- Closes the service opening at the back of a robot, through which a dealer takes out a 200 mm wide battery.
- Datum: floor and middle plane; y points back.
- Opening: 231.2 wide, height 165.4 to 520.6, corner radii 20.6 below and 70.6 above, in a 3 mm cover. The cover's outside at x 0 lies at y 258, 234, 206, 181 and 161 at heights 195, 270, 345, 420 and 492. The hatch continues it.
- Flat steel faces to hold on: y 228 at x ±80, height 175; y 163 at x ±72, height 380.
- Two switches and a charging socket sit on the face y 163, at height 412, x -32, 0 and 32. The largest is 25 x 31. They are used with the hatch shut.
- It locks with a 16 mm flatted cam lock near the top.
- 200 a year for five years.

This hatch needs magnet seats, a lock seat and a well to the switches, all on a curved skin. Moulding makes them in one ABS piece with a 2.5 mm wall, and 1,000 pieces can carry a tool of this size.

Two toes reach 8 mm below the lower edge, behind the cover's wall. The hatch is hooked in at the foot, swung shut and locked at the top, so one lock is enough.

Four bosses run inward to 0.3 mm from the steel faces and hold 8 x 3 mm magnets. Behind each magnet the boss is cored to about 4 mm from the skin, to limit sink marks.

The switch well is 94 x 36 at its inner end and widens by 1 in 8 on each side, which gives fingers room and frees the tool. The lock sits in a recess about 9 mm deep, in a hole with two flats that keeps it from turning.

The part in CadQuery (millimetres):

```python
"""Rear hatch. Gives the way to battery, fuses and power board."""

import functools
import math
import cadquery as cq

SKIRT = ((135, 255, -241, 270, 2), (195, 247, -234, 258, 2), (270, 230, -222, 234, 2.03), (345, 209, -209, 206, 2.08), (420, 190, -198, 181, 2.14),
         (492, 175, -190, 161, 2.2), (565, 165, -186, 147, 2.25), (640, 159, -184, 138, 2.3), (712, 156, -183, 133, 2.3), (784, 154, -182, 128, 2.3),
         (828, 147, -174, 120, 2.3), (858, 131, -160, 104, 2.3), (894, 98, -132, 74, 2.3))
SECTIONS = 24  # sections in each loft
WALL = 2.5  # moulded shells
DRAFT = 1.5
REAR_HATCH = (230, 166, 520, 20, 70)
SIDES = (1, -1)  # left, right


def both(*points):
    """The points and their mirror images across x = 0."""
    return [(side * x, *rest) for x, *rest in points for side in SIDES]


MAGNET = (8, 3)
CATCH_Y, CATCH_Z, SWITCH_Y = 228, 175, 163
REAR_MAGNETS = both((80, CATCH_Z, CATCH_Y), (72, 380, SWITCH_Y))
LOCK_Z, LOCK_Y, LOCK_D, TOE_X, TOE_Y = 492, 152, 16, 20, 260.2
SWITCH_Z = 412
SWITCH_WELL = (94, 36)
BACK = (0, 1, 0)


def pin(at, way, d, length, draft=DRAFT):
    """A drafted boss or core pin that widens from its tip."""
    return cq.Solid.makeCone(d / 2, d / 2 + length * math.tan(math.radians(draft)), length, cq.Vector(*at), cq.Vector(*way))


@functools.cache
def row_curve(rows):
    """Steps between the rows and slopes at them, for curves that pass through all rows and never overshoot."""
    steps = [math.hypot(b[0] - a[0], max(abs(v - u) for u, v in zip(a[1:4], b[1:4]))) for a, b in zip(rows, rows[1:])]
    rates = [[(v - u) / step for u, v in zip(a, b)] for a, b, step in zip(rows, rows[1:], steps)]
    slopes = [rates[0], *([2 * p * q / (p + q) if p * q > 0 else 0 for p, q in zip(a, b)] for a, b in zip(rates, rates[1:])), rates[-1]]
    return steps, slopes


def row_at(rows, share):
    steps, slopes = row_curve(rows)
    along, k = share * sum(steps), 0
    while k < len(steps) - 1 and along > steps[k]:
        along, k = along - steps[k], k + 1
    t, step = along / steps[k], steps[k]
    return [(1 + 2 * t) * (1 - t) ** 2 * a + t * (1 - t) ** 2 * step * p + t * t * (3 - 2 * t) * b + t * t * (t - 1) * step * q
            for a, b, p, q in zip(rows[k], rows[k + 1], slopes[k], slopes[k + 1])]


def skin_point(rows, share, turn, wall=0):
    """A point of the skin, at a share of its length and a turn from +x toward +y; with wall, that far inside it."""
    if wall:
        rise = skin_point(rows, share + 0.01, turn) - skin_point(rows, share - 0.01, turn)
        run = skin_point(rows, share, turn + 3) - skin_point(rows, share, turn - 3)
        return skin_point(rows, share, turn) - run.cross(rise).normalized() * wall
    z, half, front, back, fullness = row_at(rows, share)
    c, s = math.cos(math.radians(turn)), math.sin(math.radians(turn))
    reach = (abs(c) ** fullness + abs(s) ** fullness) ** (-1 / fullness)
    return cq.Vector(half * reach * c, (back if s > 0 else -front) * reach * s, z)


def share_at(rows, z):
    low, high = 0, 1
    for _ in range(30):
        middle = (low + high) / 2
        low, high = (middle, high) if row_at(rows, middle)[0] < z else (low, middle)
    return low


def skin_depth(rows, x, z):
    """How far the skin lies behind the parting at x and z."""
    _, half, _, back, fullness = row_at(rows, share_at(rows, z))
    return back * max(1 - abs(x / half) ** fullness, 0) ** (1 / fullness)


def body(rows, wall=0):
    """The smooth solid through the rows; with wall, the room inside it."""
    turns, wires = [15 * j for j in range(24)], []
    lean = math.tan(math.radians(DRAFT))  # both halves lean in from the parting
    for k in range(SECTIONS):
        share = k / (SECTIONS - 1)
        z = row_at(rows, share)[0]
        points = [skin_point(rows, share, turn, wall) for turn in turns]
        if k in (0, SECTIONS - 1):  # a wide end is level and open
            rises = [skin_point(rows, share + 0.01, turn) - skin_point(rows, share - 0.01, turn) for turn in turns]
            points = [point + rise * ((z - point.z) / rise.z) for point, rise in zip(points, rises)]
        rear, front = points[:13], points[12:] + points[:1]
        edges = []
        for way, arc in ((1, level(rear)), (-1, level(front))):
            pull = abs(arc[1].y)
            tangents = [cq.Vector(-way * lean, way, 0) * pull, cq.Vector(-way * lean, -way, 0) * pull]
            edges.append(cq.Edge.makeSpline(arc, tangents=tangents, parameters=list(range(13)), scale=False))
        wires.append(cq.Wire.assembleEdges(edges))
    return cq.Solid.makeLoft(wires)


def level(arc):
    """The arc with both ends on the parting."""
    return [cq.Vector(arc[0].x, 0, arc[0].z), *arc[1:-1], cq.Vector(arc[-1].x, 0, arc[-1].z)]


def hatch_blank(sizes):
    width, bottom, top, lower, upper = sizes
    return (
        cq.Workplane("XZ", origin=(0, 90, (bottom + top) / 2))
        .rect(width, top - bottom)
        .extrude(-200)
        .edges("|Y").edges("<Z").fillet(lower)
        .edges("|Y").edges(">Z").fillet(upper)
    )


def magnet_seats(places):
    """Bosses behind a hatch, and the stepped pockets in them."""
    bosses = [pin((x, y + 0.3, z), BACK, MAGNET[0] + 3.2, 45, 0.7) for x, z, y in places]
    pockets = [pin((x, y + depth, z), (0, -1, 0), d, depth, 0.7) for x, z, y in places
               for d, depth in ((MAGNET[0] + 0.1, MAGNET[1]), (MAGNET[0] - 2, skin_depth(SKIRT, x, z) - y - 4))]
    return bosses, pockets


def lock_seat(wall=0):
    return pin((0, LOCK_Y - wall, LOCK_Z), BACK, 28 + 2 * wall, 30, 8)


def switch_well(wall=0, deeper=0):
    """Leads to the main switch, the brake's release switch and the charge socket."""
    sections = []
    for depth in (-deeper, 32):
        grow = wall + depth / 8
        section = cq.Sketch().rect(SWITCH_WELL[0] + 2 * grow, SWITCH_WELL[1] + 2 * grow).vertices().fillet(6 + wall)
        sections.append(section.moved(cq.Location(cq.Vector(0, 0, -depth))))
    return cq.Workplane("XZ", origin=(0, SWITCH_Y + 6, SWITCH_Z)).placeSketch(*sections).loft(ruled=True).val()


bosses, pockets = magnet_seats(REAR_MAGNETS)
room = body(SKIRT, WALL).cut(*bosses, lock_seat(WALL), switch_well(2))
hatch = cq.Workplane(obj=body(SKIRT)).intersect(hatch_blank(REAR_HATCH)).cut(cq.Workplane(obj=room))

for side in SIDES:  # two toes reach down behind the skirt's wall
    toe = (
        cq.Workplane("YZ", origin=(side * TOE_X, TOE_Y, REAR_HATCH[1]))
        .polyline([(-5, -8), (0, -8), (0, 0.5), (1.8, 0.7), (-1.2, 16), (-5, 4)])
        .close()
        .extrude(1, both=True)
    )
    hatch = hatch.union(toe)

for tool in (lock_seat(), switch_well(deeper=1), *pockets):
    hatch = hatch.cut(cq.Workplane(obj=tool))

# double-D hole of a 16 mm cam lock
double_d = cq.Sketch().circle(LOCK_D / 2 + 0.2).rect(LOCK_D - 2.6, 2 * LOCK_D, mode="i")
hatch = hatch.cut(cq.Workplane("XZ", origin=(0, LOCK_Y + 1, LOCK_Z)).placeSketch(double_d).extrude(WALL + 2))

result = hatch
```
